This base plate ties together the lower structure of an indoor warehouse robot, 150 a year; its underside is 84 mm above the floor, and positions are x across and y along from midway between the drive wheels. It takes 4 mm rivets from two side walls (±166, ±117 and ±165; their feet reach x 176) and two cross walls (±88, ±69), M6 screws from deck posts (±208, ±112; 110 N down each) and battery trays (±104, ±136), M4 screws from a charging block (±28, 238), and M4 screws from two bumper frames, 100 above the floor at ±44, ±257, on faces turned 10 degrees. Inside the frames, 529 x 441 mm, it must clear two drives (x beyond 119, y within ±73), tyres (x 176 to 224, y within ±95), casters with 60 mm square plates fitted from below at ±90, ±200, and live M4 studs at ±12, 246. Seven cable ties hold the drives' cables to it, and a hand must reach each drive's plugs from below, round (-34, 49) and (34, -49).

Nearly everything here is a hole pattern in one plane, so the pan is a single laser-cut sheet, 3 mm thick, in 5052-H32, which folds without cracking. Four tabs, 22 wide, fold up 26 mm to meet the bumper frames and hold M4 clinch nuts.

The pan hangs under the side walls' feet, so the posts' load bends it from the rivets, 42 mm further in. That gives 110 N x 42 mm = 4.6 N m. Counting only 43 mm of width, the stress is 72 MPa, well under the alloy's yield of about 190.

The drive openings start at x 114 and are 156 long, 5 mm clear of the drive. The tyre openings leave 3 mm at each end. The caster notches have a radius of 43, because a 60 mm plate with rounded corners reaches 39.5 from its centre and has to pass. A 40 x 30 window keeps the edge 6 mm from the live studs. Rivet holes are 4.5, to take up the scatter of the folds.

CAD program (build123d, mm):

```python
"""Floor pan. z = 0 is its underside, 84 above the floor; x and y start midway between the drive wheels, and +y is toward the tail."""

import math
from build123d import *

THIN, THICK, STEEL = 2, 3, 4  # covers, chassis, bridges and drive carriers
BEND_R = {THIN: 2, THICK: 4, STEEL: 4}  # inner radius
SETBACK = {t: t + r for t, r in BEND_R.items()}  # from a flange's outer face to where its bend starts
CLEAR = {2.5: 2.9, 3: 3.4, 4: 4.5, 5: 5.5, 6: 6.6}
CLINCH_HOLE = {3: 4.2, 4: 5.4, 6: 8.75}
RIVET_SLACK = 4.5
FLANGE, FLANGE_HOLE = 26, 16  # chassis flanges, and their holes, from the outer face
TIE_SLOT, TIE_BRIDGE = (7, 3), 4  # two slots leave a bridge for a cable tie
NOSE = 295
FACET_W, FACET_ANGLES = 100, (10, 30, 55)
GUIDE_L = 28
FRAME_INSET = THIN + GUIDE_L - THICK
FRAME_INSIDE = FRAME_INSET + THICK
TAB_W = 22
POST, POST_X, POST_Y = 25, 208, 112
POST_FACE = POST_X + POST / 2
STANDOFF_L = 8
SIDE_X = POST_FACE + THICK + STANDOFF_L
BULKHEAD_X = 150
FOOT_RIVETS = (-165, -117, 117, 165)
CROSS_Y = 80
CROSS_RIVET = 13
CROSS_FEET = (176, 2 * (CROSS_Y + THIN - CROSS_RIVET))
PAN_TIES = dict(right_motor=(45, -8), motor_on=(-45, -8), right_encoder=(45, 9), encoder_on=(-25, 9))  # in the lane between the motors
TURN_TIE, TURN_HEADING = (-82, 24), 120  # on the pan: it leads the right encoder's cable wide of the sprung gear case
MOTORS_TIE = (-103, 38)
CHASE_TIE = (-128, 122)
DRIVE_CUT, WHEEL_CUT, CASTER_CUT = (114, 156), (170, 196), 43  # from x, length; radius
HAND_HOLE, HAND_HOLE_AT = (80, 46), (-34, 49)  # in the pan, under each drive's plugs
CASTER_X = 90
CASTER_Y = 200
BATTERY_Y = 124
STRAP_Y = 12
STRAP_SCREW = 104
CHARGE_Y = 246
CHARGE_SCREWS = ((-28, -8), (28, -8))
LUG_WINDOW = (40, 30)
LUG_WINDOW_Y = -7
UNDER = (Align.CENTER, Align.CENTER, Align.MAX)
HALF_TURN = Rot(0, 0, 180)
TURNS = (Location(), HALF_TURN)


def polar(centre, radius, angle):
    return (centre[0] + radius * math.cos(math.radians(angle)), centre[1] + radius * math.sin(math.radians(angle)))


def corners():
    """The skirt's corners from the tail to the left side."""
    points = [(0, NOSE)]
    for angle in FACET_ANGLES:
        points.append(polar(points[-1], FACET_W, -angle))
    return points


def arc(inset, half):
    """The six rear facets, set in from the skirt, from x = half to x = -half."""
    points = []
    for corner, before, after in zip(corners(), (-FACET_ANGLES[0], *FACET_ANGLES), FACET_ANGLES):
        points.append(polar(corner, -inset / math.cos(math.radians(after - before) / 2), 90 - (before + after) / 2))
    x, y = points[-1]
    points.append((half, y - (half - x) * math.tan(math.radians(FACET_ANGLES[-1]))))
    return points[::-1] + [(-x, y) for x, y in points[1:]]


def plan(inset, half):
    """The whole footprint."""
    return arc(inset, half) + [(-x, -y) for x, y in arc(inset, half)]


def facets(inset=0, z=0):
    """A plane on each rear facet, from left to right: x along it, y up, z outward."""
    left = [(polar(polar(corner, FACET_W / 2, -a), -inset, 90 - a), a) for corner, a in zip(corners(), FACET_ANGLES)]
    both = left[::-1] + [((-x, y), -a) for (x, y), a in left]
    return [Plane((*at, z), x_dir=polar((0, 0), -1, -a), z_dir=polar((0, 0), 1, 90 - a)) for at, a in both]


def tabs(z):
    """Where the four tabs meet the bumper frames."""
    return [turn * facet.location for turn in TURNS for facet in facets(FRAME_INSIDE, z)[2:4]]


def grid(size, centre=(0, 0)):
    return [(centre[0] + i * size[0] / 2, centre[1] + j * size[1] / 2) for i in (-1, 1) for j in (-1, 1)]


SWIVELS = grid((2 * CASTER_X, 2 * CASTER_Y))
POSTS = grid((2 * POST_X, 2 * POST_Y))


def folded(points, t):
    """The section of a sheet whose middle runs along points."""
    path = [Vector(p) for p in points]
    ways = [(b - a).normalized() for a, b in zip(path, path[1:])]
    lefts = [way.rotate(Axis.Z, 90) * (t / 2) for way in ways]
    with BuildSketch() as section:
        with BuildLine():
            for side in (1, -1):
                last = path[0] + lefts[0] * side
                for k in range(1, len(ways)):
                    back = (BEND_R[t] + t / 2) * math.tan(math.radians(ways[k - 1].get_angle(ways[k])) / 2)
                    start, end = path[k] - ways[k - 1] * back + lefts[k - 1] * side, path[k] + ways[k] * back + lefts[k] * side
                    Line(last, start)
                    TangentArc(start, end, tangent=ways[k - 1])
                    last = end
                Line(last, path[-1] + lefts[-1] * side)
            for k in (0, -1):
                Line(path[k] - lefts[k], path[k] + lefts[k])
        make_face()
    return section.sketch


def flange(start, end, t, height, down=False):
    """A square flange on a sheet that lies from z = 0 to t. Its bend begins on the line from start to end, and lies to the right of it."""
    along = Vector(end) - Vector(start)
    plane = Plane(Vector(start) + Vector(0, 0, t / 2), x_dir=along.rotate(Axis.Z, -90), z_dir=-along)
    out, rise = SETBACK[t] - t / 2, (height - t / 2) * (-1 if down else 1)
    with BuildPart() as leg:
        with BuildSketch(plane):
            add(folded([(-1, 0), (out, 0), (out, rise)], t))
        extrude(amount=along.length, dir=along.normalized())
    return leg.part


def tabbed(outline, down):
    """A chassis plate with four relieved tabs for the bumper frames."""
    with BuildPart() as plate:
        extrude(outline, THICK)
        with Locations(*tabs(0)):
            Box(TAB_W + 2 * THICK, 4 * THICK, 2 * (SETBACK[THICK] + THICK), mode=Mode.SUBTRACT)
        for tab in tabs(0):
            with Locations(tab * Pos(0, THICK / 2, -SETBACK[THICK])):
                Box(TAB_W, THICK, THICK, align=UNDER)
            add(flange(*[(tab * Pos(u, 0, -SETBACK[THICK])).position for u in (-TAB_W / 2, TAB_W / 2)], THICK, FLANGE, down))
        with Locations(*tabs(THICK - FLANGE_HOLE if down else FLANGE_HOLE)):
            Hole(CLINCH_HOLE[4] / 2, THICK)
    return plate.part


def tie_slots():
    """A tie bridge for a bundle that runs along x."""
    with BuildSketch() as slots:
        with GridLocations(0, TIE_BRIDGE + TIE_SLOT[1], 1, 2):
            SlotOverall(*TIE_SLOT)
    return slots.sketch


with BuildSketch() as outline:
    Polygon(*plan(FRAME_INSIDE + 0.5, POST_FACE - 0.5), align=None)
    for start, length in (DRIVE_CUT, WHEEL_CUT):
        with GridLocations(2 * SIDE_X, 0, 2, 1):
            RectangleRounded(2 * (SIDE_X - start), length, 6, mode=Mode.SUBTRACT)
    for x, y in SWIVELS:  # the forks swing in open notches
        SlotCenterPoint((1.25 * x, 1.25 * y), (x, y), 2 * CASTER_CUT, mode=Mode.SUBTRACT)
    with Locations(*POSTS, *grid((2 * STRAP_SCREW, 2 * (BATTERY_Y + STRAP_Y)))):
        Circle(CLEAR[6] / 2, mode=Mode.SUBTRACT)
    with Locations(*[(s * (BULKHEAD_X + FLANGE_HOLE), y) for s in (-1, 1) for y in FOOT_RIVETS], *grid(CROSS_FEET)):
        Circle(RIVET_SLACK / 2, mode=Mode.SUBTRACT)
    with Locations((0, CHARGE_Y)), Locations(*CHARGE_SCREWS):
        Circle(CLEAR[4] / 2, mode=Mode.SUBTRACT)
    with Locations((0, CHARGE_Y + LUG_WINDOW_Y)):  # clear of the live studs and their ring terminals
        RectangleRounded(*LUG_WINDOW, 4, mode=Mode.SUBTRACT)
    with Locations(*TURNS), Locations(HAND_HOLE_AT):
        RectangleRounded(*HAND_HOLE, 15, mode=Mode.SUBTRACT)
    with Locations(*PAN_TIES.values(), Location(TURN_TIE, TURN_HEADING), Location(MOTORS_TIE, 90), Location(CHASE_TIE, 90)):
        add(tie_slots(), mode=Mode.SUBTRACT)

result = tabbed(outline.sketch, down=False)
```
